Each corner of a lifting deck has an upright guide post that keeps side loads off the lift screws. Please design the housing that holds its bush. Heights count from the milled pad on which it stands. The post is 29.8 mm thick, passes down inside, and travels 60 mm. The bush has a 38 mm press-fit sleeve 60 mm long and a flange of 46 x 4 mm. Four M8 threads lie under the pad on a 66 mm circle. A jack's round foot, 120 mm across, stands 108 mm away. Two chain runs pass 36.6 mm to either side of the post's axis, 50 mm up, each 12 mm deep. The deck comes down to 215 mm. Raised, it pushes sideways with 1.1 kN, 280 mm up. Make 1,200 a year.

The higher the bush sits, the shorter the free length of post, so I make the housing 200 mm tall and put the bush at its top. With the bush's flange that is 204 mm, 11 short of the lowest deck.

The body has to pass between the chain runs, which leave about 61 mm. At 52 mm diameter it has nearly 5 mm on each side. A 32 mm bore lets the post pass freely, so that only the bush guides it. Bending at the foot is 1.1 kN x 280 mm = 308 Nm on 11,800 mm³, or 26 MPa, which 6061 carries easily at a third of steel's weight.

The 84 x 12 mm flange keeps 6 mm from the jack's foot and takes four M8 screws. It is all round work: turned and bored, with the 38 mm seat 61 mm deep so the sleeve never bottoms, then drilled in a jig and anodised.

The model, in OpenSCAD:

```openscad
// Guide housing.

$fn = 180;
eps = 0.01;

LEAD_IN = 0.5;
CLEAR_M8 = 9;  // ISO 273 medium
FLANGE_T = 12;
HOUSING_FLANGE = 84;
HOUSING_PCD = 66;
HOUSING_D = 52;
HOUSING_H = 200;  // the raised post stands 76 free
HOUSING_BORE = 32;
POST_BUSH_D = 38;
POST_BUSH_L = 60;

module circle_of(pcd, count, start = 0) {
    for (k = [0 : count - 1])
        rotate([0, 0, start + 360 * k / count])
            translate([pcd / 2, 0, 0])
                children();
}

module rod(d, z0, z1) {
    translate([0, 0, z0])
        cylinder(h = z1 - z0, d = d);
}

// Cutter that chamfers the rim of a bore of diameter d at height z;
// the bore opens upwards, or downwards with down = true.
module lead_in(d, z, down = false, size = LEAD_IN) {
    translate([0, 0, z])
        scale([1, 1, down ? -1 : 1])
            translate([0, 0, -size - eps])
                cylinder(h = size + 2 * eps, r1 = d / 2 - eps, r2 = d / 2 + size + eps);
}

module housing() {
    difference() {
        union() {
            rod(HOUSING_FLANGE, 0, FLANGE_T);
            rod(HOUSING_D, FLANGE_T - eps, HOUSING_H);
        }
        rod(HOUSING_BORE, -eps, HOUSING_H + eps);
        rod(POST_BUSH_D, HOUSING_H - POST_BUSH_L - 1, HOUSING_H + eps);
        lead_in(POST_BUSH_D, HOUSING_H);
        lead_in(HOUSING_BORE, 0, down = true);
        circle_of(HOUSING_PCD, 4, 45)
            rod(CLEAR_M8, -eps, FLANGE_T + eps);
    }
}

housing();
```
